A swivelling pulley head guides the cable of a gym's high handle. Two of these plates, 26.2 mm apart, form its sides. The datum is the point where the swivel axis meets the front face of a 60 mm round flange that carries both plates.

- Pulley, 95 mm across, on an M10 axle 56 mm ahead and 42 mm below. The cable arrives along the swivel axis and leaves downward, 98 mm ahead.
- Roller, 26 mm across, on an M8 bolt 121 mm ahead and 54 mm below.
- Guard pin, 8 mm, 54 mm ahead and 11.5 mm above.
- A cover strip closes the top, its outer face 22 mm above the axis, and slopes down the front.
- At rest, a 36 mm ball on the cable comes up against the plates' edges; the cable may hang at various angles.
- Cable pull 460 N, in the plates' plane.
- Indoors; 12,000 a year.

The cable's pull lies in the plane of the plates, so flat 3 mm S235 is enough. Each plate is laser cut in one outline, welded to the flange and powder coated.

The edge on the flange is 44 mm high and is the weakest section. Over the cable's angles the pull acts at most 70 + 42 = 112 mm from the datum, so with 460 N shared by two plates, each sees 25.8 N·m. On 3 x 44²/6 = 968 mm³ that is 27 MPa.

Below the axle the outline is an arc of 52 mm radius about it. That covers the pulley's rim by 4.5 mm, and the ball stops at the same distance wherever along the arc the cable hangs. In front the plate reaches out to hold the roller, and its top edge runs level with the cover strip.

Holes are 11 mm for the axle, 9 mm for the roller bolt and 8.25 mm for the guard pin, which is welded in.

The model, in OpenSCAD:

```openscad
/*
Head plate.

x points ahead and y up. The origin is on the swivel axis at the back face of the
4 mm flange, so x is 4 mm more than the distance ahead of the brief's datum.
*/

$fn = 96;

SHEET = 3;
PLATE = 4;
GUARD_PIN = 8;
M8_HOLE = 9;
M10_HOLE = 11;
SLIP = 0.25;
PULLEY = 95;
GROOVE = 8;
CABLE = 5;
WRAP = (PULLEY + CABLE) / 2 - GROOVE;
HEAD_AXLE = [60, -WRAP];
HEAD_ROLLER = [125, -54];
HEAD_PIN = [58, 11.5];
HEAD_RIM = 52;
CORNER = 8;

module rim() {
    translate(HEAD_AXLE) circle(r = HEAD_RIM, $fn = 360);
}

module outline() {
    polygon([[PLATE, 22], [PLATE, -22], [14, -50], [102, -60], [130, -73], [144, -54], [113, 22]]);
}

// Only the corners at the front are rounded.
module plate() {
    offset(r = CORNER) offset(delta = -CORNER) outline();
    intersection() {
        outline();
        translate([0, -100]) square([102, 200]);
    }
}

module hole(at, d) {
    translate(at) circle(d = d);
}

linear_extrude(height = SHEET, center = true)
    difference() {
        union() {
            plate();
            rim();
        }
        hole(HEAD_AXLE, M10_HOLE);
        hole(HEAD_ROLLER, M8_HOLE);
        hole(HEAD_PIN, GUARD_PIN + SLIP);
    }
```
